At each side of a QSFP+ port's mouth, this part earths the metal shell of a sliding module to the cage wall; with four in a cage, that comes to 1,200,000 a year. The port is 18.65 x 8.8 mm and the module 18.35 x 8.5, so the gap at the wall runs from 0 to 0.3 mm, and contact must survive being pressed right flat. The wall is 0.25 mm sheet with a free front edge; measured back from that edge, a latch window opens in it at 11.1, and a flange surrounds its outside from 3.3. In the lower port a lance's window opens too, from 8.65 to 10.55 back and from 1.75 to 2.95 above the port's floor. The module's head stops 0.4 in front of the edge.

A finger that stands higher than the 0.3 mm gap and still survives lying flat calls for very thin strip and a gentle arch. I take nickel-plated phosphor bronze, 0.05 mm thick, from a fine progressive die.

Three fingers, each 2.4 mm wide, rise 0.5 mm, so about 0.2 mm of spring travel is left at the widest gap. The arch has a radius of 6 mm at root and crest. Flattening it strains the surface by 0.025 / 6 = 0.42%, below the 0.5% from which the strip springs back. The free ends point inward and slide along the wall, and they finish 1 mm short of the latch window. In the lower port the lowest finger ends over the lance's window, but 1.25 mm of its 2.4 mm width still rides on the wall, and its turned-up tip stays about 0.4 mm short of that window's far edge even when flat.

A clip 3 mm wide wraps the wall's front edge. It is formed 0.08 mm tighter than the sheet, so it grips until laser spots fix the band. It stands only 0.15 mm ahead of the edge, clear of the module's head, and ends 2.9 mm back, ahead of the flange.

The model, in OpenSCAD:

```openscad
// Side EMI spring, laid flat: the wall's inner face is z = 0, its front edge is x = 0, and the fingers point to -x, into the port.

$fn = 96;

T = 0.25;  // sheet
ROOT = 1;  // flat length by which a tab runs into its sheet
SLIT = 0.3;
FOIL = 0.05;
FOIL_R = 0.1;
FINGER_R = 0.5;
ARCH_R = 6;  // at a finger's root and crest, so that it springs back from lying flat
BAND_L = 3;
FINGER_L = 6.6;
CREST_L = 3.3;
FINGER_RISE = 0.52;
TOE_L = 0.5;
BITE = 0.08;
SIDE_FINGERS = 3;
SIDE_PITCH = 2.7;
CLIP_W = 3;
CLIP_L = 2.4;

function heading(a, b) = atan2(b.y - a.y, b.x - a.x);
function normal(angle) = [-sin(angle), cos(angle)];

// The arc about corner b of the path a-b-c, shifted by d to the left of the mid-line, whose radius is r
function bend(a, b, c, r, d) =
    let (
        before = (b - a) / norm(b - a),
        after = (c - b) / norm(c - b),
        start = heading(a, b),
        turn = atan2(cross(before, after), before * after),
        setback = r * tan(abs(turn) / 2),
        centre = b - before * setback + sign(turn) * r * normal(start),
        steps = ceil($fn / 4)
    )
    [for (i = [0:steps]) centre + (d - sign(turn) * r) * normal(start + turn * i / steps)];

// One side of the strip, from end to end
function side(points, t, radii, d) =
    let (n = len(points))
    concat(
        [points[0] + d * normal(heading(points[0], points[1]))],
        [for (k = [1:n - 2])
            each bend(points[k - 1], points[k], points[k + 1], radii[k - 1] + t / 2, d)],
        [points[n - 1] + d * normal(heading(points[n - 2], points[n - 1]))]
    );

function reversed(list) = [for (i = [len(list) - 1:-1:0]) list[i]];

// A strip of sheet, bent along a mid-line in XZ with an inside radius at each corner, and width wide about the plane.
module bent(points, width, t, radii) {
    // out along one side and back along the other
    rotate([90, 0, 0])
        linear_extrude(height = width, center = true)
            polygon(concat(
                side(points, t, radii, t / 2),
                reversed(side(points, t, radii, -t / 2))
            ));
}

fingers = SIDE_FINGERS;
pitch = SIDE_PITCH;
band_l = BAND_L;

z = FOIL / 2;
toe = -band_l - FINGER_L;
edge = FOIL_R + FOIL / 2;
finger = [
    [0, z],
    [-band_l, z],
    [-band_l - CREST_L, z + FINGER_RISE],
    [toe, z],
    [toe - TOE_L, z + FOIL]
];
radii = [ARCH_R, ARCH_R, FINGER_R];
clip = [
    [-ROOT, z],
    [edge, z],
    [edge, -T - z],
    [-CLIP_L, BITE - T - z],
    [-CLIP_L - TOE_L, -T - z - FOIL]
];

slit_start = toe - 2 * TOE_L;
slit_end = 2 * SLIT - band_l;

module slits() {
    for (k = [1:fingers - 1])
        translate([(slit_start + slit_end) / 2, (k - fingers / 2) * pitch, 0])
            cube([slit_end - slit_start, SLIT, 2 * FINGER_L], center = true);
}

union() {
    difference() {
        bent(finger, fingers * pitch - SLIT, FOIL, radii);
        slits();
    }
    bent(clip, CLIP_W, FOIL, [FOIL_R, FOIL_R, FOIL_R]);
}
```
